This part carries the full torque of a powered prosthetic elbow, 40 N m, from the gearbox output to the upper arm. Datum: the elbow axis at the output hub's face, z outward, x toward the hand.

Output hub: 28 mm face at z = 0, a 7.97 mm spigot 3 mm long, M4 threads at radius 8.5 mm and 30°, 150°, 210° and 330°, and 4 mm dowels at 90° and 270° on the same radius.

Upper arm: a flat at z = 0 from x = -47.5, where a shoulder stands, to x = -36, and from y = -22 to 8. It has an M5 thread at (-41.2, -8.5) and 5 mm dowels at (-41.2, -17.5) and (-41.2, 0.5).

The part must also end the elbow's travel at -5° and 135°. The forearm housing has an arc groove for this: radius 21.75 mm, 3.3 mm wide, from z = -0.7 to -5.3, end centres at 50° and 210° with the forearm straight.

Over the hub, a cover leaves 22 mm radius and 9.7 mm height. Quantity: 50 a year.

Both neighbours offer flats in one plane, so a 5 mm plate joins them directly. I mill it from 7075-T6, because the travel stop stands out from one face and a cut sheet could not include it.

Dowels take the torque and screws only clamp. At the arm end the dowels are 18 mm apart: 40 / 0.018 = 2.2 kN each, or 89 MPa on the 5 mm plate. At the hub, 17 mm apart, each takes 2.35 kN, or 118 MPa. The holes are 0.03 mm over nominal, so the ear slides over the hub's pins, and the upper arm's pins pass through it into their seats.

The shank is 26.5 mm wide. In bending it is weakest across the dowel and screw holes, where about 246 mm³ remains beside the countersink: 40 N m gives 163 MPa at most, well below yield. The hub end is a 40 mm disc, inside the cover.

The shank ends at x = -47.3, 0.2 mm short of the upper arm's shoulder. The dowels already fix the ear in that direction, so if it reached the shoulder at x = -47.5, a few hundredths of extra length would keep them from their seats.

The M5 screw is countersunk and ends flush. The stop is a curved lug 2.6 mm wide and 5 mm high, from 185° to 205°. It meets the groove's ends about a degree beyond the asked range and clears the floor by 0.3 mm.

CAD program (build123d, mm):

```python
"""Drive ear."""

import math
from build123d import *

AXIS_DOWN, AXIS_FORE = 51, 7  # the elbow axis from the upper arm's own origin, along x and y
CUT = Mode.SUBTRACT


def outline(points):
    """A face through corners (x, y) or (x, y, corner radius)."""
    face = Face(Wire.make_polygon([p[:2] for p in points]))
    for p in (p for p in points if len(p) > 2):
        face = face.fillet_2d(p[2], [min(face.vertices(), key=lambda v: math.hypot(v.X - p[0], v.Y - p[1]))])
    return face if face.normal_at().Z > 0 else -face


def slab(points, low, high, plane=Plane.XY, mode=Mode.ADD):
    """Extrudes an outline between two heights into the piece being built."""
    return extrude(plane.offset(low) * (outline(points) if isinstance(points, list) else points), amount=high - low, dir=plane.z_dir, mode=mode)


def polar(radius, angle):
    return radius * math.cos(math.radians(angle)), radius * math.sin(math.radians(angle))


def circle_of(radius, count, first=0):
    return [polar(radius, first + k * 360 / count) for k in range(count)]


def rods(d, low, high, spots=((0, 0),), plane=Plane.XY, mode=Mode.ADD):
    """Round bosses between two heights."""
    with BuildSketch(mode=Mode.PRIVATE) as rounds:
        with Locations(*spots):
            Circle(d / 2)
    return slab(rounds.sketch, low, high, plane, mode)


def holes(d, low, high, spots=((0, 0),), plane=Plane.XY):
    return rods(d, low, high, spots, plane, CUT)


def arc_slot(radius, first, last, width):
    with BuildSketch(mode=Mode.PRIVATE) as shape:
        SlotArc(Edge.make_three_point_arc(polar(radius, first), polar(radius, (first + last) / 2), polar(radius, last)), width)
    return shape.sketch


DOWEL_SLIP = 0.03
CLEAR = {1.6: 1.7, 2: 2.4, 2.5: 2.9, 3: 3.4, 4: 4.5, 5: 5.5}


def drilled(profile, spots, plane):
    """Cuts a turned shape, which hangs below the plane, at each spot."""
    tool = Solid.revolve(Plane.XZ * outline(profile), 360, Axis.Z)
    return add([plane * (Pos(*spot) * tool) for spot in spots], mode=CUT)


def sunk(d, depth, spots, plane):
    """Clearance holes with the countersink of ISO 10642."""
    head, r = 1.12 * d, CLEAR[d] / 2
    return drilled([(0, 0), (head, 0), (r, r - head), (r, -depth), (0, -depth)], spots, plane)


def corners_on(piece, radius):
    """The upright edges where an arm leaves a disc."""
    return [e for e in piece.edges().filter_by(Axis.Z) if abs(math.hypot(e.center().X, e.center().Y) - radius) < 0.01 and abs(e.center().Y) > 0.01]


TOP_SHOULDER = 3.5
EAR_T = 5
EAR_HUB = 20
EAR_SCREW, *EAR_DOWELS = [(y, 9.8) for y in (-1.5, -10.5, 7.5)]  # y and x from the upper arm's own origin
EAR_SPOT, *EAR_DOWEL_SPOTS = [(x - AXIS_DOWN, y - AXIS_FORE) for y, x in (EAR_SCREW, *EAR_DOWELS)]
EAR_DOWEL = 5
HUB_BOLT_R, HUB_PILOT, HUB_DOWEL = 8.5, 8, 4
HUB_SCREWS, HUB_DOWELS = [polar(HUB_BOLT_R, a) for a in (30, 150, 210, 330)], circle_of(HUB_BOLT_R, 2, 90)
ELBOW_STOP_R, ELBOW_STOP, ELBOW_STOP_W, ELBOW_STOP_H = 21.75, (185, 205), 2.6, 5  # the lug meets its groove's ends a degree past the range
EAR_ROOT = TOP_SHOULDER - AXIS_DOWN + 0.2  # clear of the upper arm's shoulder, since the dowels place the ear
EAR_SHANK = [(0, -15), (-30, -14.5 - AXIS_FORE, 20), (EAR_ROOT, -14.5 - AXIS_FORE, 1), (EAR_ROOT, 12 - AXIS_FORE, 1), (-30, 12 - AXIS_FORE, 12)]
EAR_STEM = [*EAR_SHANK, (-10, 16), (0, 16)]


def ear_blank(ear, hub, stem):
    rods(2 * hub, 0, EAR_T)
    slab(stem, 0, EAR_T)
    fillet(corners_on(ear, hub), 4)
    holes(EAR_DOWEL + DOWEL_SLIP, 0, EAR_T, EAR_DOWEL_SPOTS)


with BuildPart() as ear:
    ear_blank(ear, EAR_HUB, EAR_STEM)
    sunk(5, EAR_T, [EAR_SPOT], Plane.XY.offset(EAR_T))
    holes(HUB_PILOT, 0, EAR_T)
    holes(CLEAR[4], 0, EAR_T, HUB_SCREWS)
    holes(HUB_DOWEL + DOWEL_SLIP, 0, EAR_T, HUB_DOWELS)
    slab(arc_slot(ELBOW_STOP_R, *ELBOW_STOP, ELBOW_STOP_W), -ELBOW_STOP_H, 0)

result = ear.part
```
